Spray nozzles hang below a drone's motors, clear of the arm. Between the inlet head above and the nozzle below, a part is needed that holds the nozzle and feeds it.

Requirements:
- Inlet head: anodised aluminium, internal thread M12 x 1, 10 mm deep, opening downward.
- Nozzle: acetal, internal thread M12 x 1, 10.5 mm deep, opening upward. Its top face hangs 93.8 mm below the head's lower face, on the same axis.
- Flow: 0.64 L/min of water-based crop chemicals at 3.5 bar, with little pressure loss.
- Joints must be tight and must not work loose in flight.
- A rubber mount above the head gives way when the nozzle is knocked, so this part need not bend.
- Low mass, since it hangs at the end of an arm.
- 2,400 pieces a year.

Holding and feeding can share one tube. I use 6061-T6, 12 mm outside and 9 mm inside, sawn, then faced and threaded at both ends on the lathe. It weighs about 15 g, and anodising protects it from near-neutral sprays that are rinsed out after use. Copper fungicides pit it, and strongly alkaline mixes such as lime sulphur strip the film. These are water-based crop chemicals too, so the tube as drawn misses that need and must not carry them. To meet it, the tube must be turned from black acetal copolymer, which stands both, with the bore cut to 6 mm for a thicker wall. It then weighs about 13 g, and the liquid moves at 0.38 m/s, still with negligible loss. Acetal is far less stiff than aluminium, so a sample must first be flown to see that the nozzle does not shake. The anodised head has the same weakness and must change too.

The length is 93.8 mm between the faces plus 9 mm of thread at each end: 111.8 mm. Both mating threads are deeper than 9 mm, so the tube does not bottom before the joint is set. A silicone thread sealant made for plastic and metal makes the joints tight and, once set, keeps them from shaking loose. The common anaerobic kind won't do: it needs bare metal to set well, and here it meets acetal and anodising.

The fine thread matters here. M12 x 1 leaves about 0.9 mm of wall at its root. Pressure stresses that by only 0.35 × 4.5 / 0.9 = 1.8 MPa, so the wall is there for handling and knocks.

In a 9 mm bore 0.64 L/min moves at 0.17 m/s, with negligible loss. A 0.7 mm chamfer starts each thread.

CAD program (CadQuery, mm):

```python
"""Nozzle rod. z = 0 is its upper end, 9 mm above the inlet head's lower face, and it runs down from there.

COVER_Z, ROD_HEAD_TOP, ROD_TOP and NOZZLE_TOP are heights from the arm's axis, and serve only to work out the length.
"""

import cadquery as cq

COVER_Z = -19
ROOT_H = 15
ROD_NUT_T = 5.2
ROD_HEAD_TOP = COVER_Z - ROOT_H - ROD_NUT_T
ROD_HEAD_L = 57
ROD_D = 12
ROD_BORE = 9
ROD_THREAD = 9
ROD_CHAMFER = 0.7
NOZZLE_TOP = -190
ROD_TOP = ROD_HEAD_TOP - ROD_HEAD_L + ROD_THREAD
ROD_L = ROD_TOP - NOZZLE_TOP + ROD_THREAD

rod = (
    cq.Workplane("XY")
    .circle(ROD_D / 2)
    .extrude(-ROD_L)
    .edges("%CIRCLE")
    .chamfer(ROD_CHAMFER)
    .faces(">Z")
    .workplane()
    .hole(ROD_BORE)
)

result = rod
```
